- Lies under the heads of four M2 cap screws that clamp a printed nylon wall to a small turning metal hub.
- The screws stand on a 16 mm circle, evenly spaced. Their heads are 3.8 mm across.
- The nylon wall is 5.5 mm thick, with 2.4 mm holes for the screws.
- Used in two places in one robot. In one it is slid in sideways through a gap 22.6 mm wide and 2.4 mm high; in the other it drops through a round hole of 22.6 mm.
- The hub passes on up to 4 N m, and the joint must not work loose as the nylon creeps.
- Two a year.

An M2 head bears on only about 7 mm² round its hole, and nylon creeps away from under it. Single washers are no help in a gap that fingers can't reach. One common disc carries all four screws and goes in as one piece.

At 21.6 mm diameter it passes both openings with 1 mm to spare, covers the heads fully, and spreads each screw's force over about 87 mm² of nylon, more than ten times the head alone. It is 2 mm thick, the thickest standard sheet that the 2.4 mm gap admits. Four 2.2 mm holes guide the screws. I have it cut from 5052 aluminium by laser along with other sheet parts. It is tumbled to take off the burr and left bare.

CAD program (CadQuery, mm):

```python
"""Hub washer."""

import cadquery as cq

SHEET = 2
CLEAR = {2: 2.2, 2.5: 2.9, 3: 3.4, 4: 4.5, 5: 5.5, 6: 6.6, 10: 10.5}
SMALL_PCD = 16
HUB_WASHER_D = 21.6

washer = (
    cq.Workplane("XY")
    .circle(HUB_WASHER_D / 2)
    .extrude(SHEET)
    .faces(">Z")
    .workplane(origin=(0, 0, SHEET))
    .polarArray(SMALL_PCD / 2, 45, 360, 4)
    .hole(CLEAR[2])
)

result = washer
```
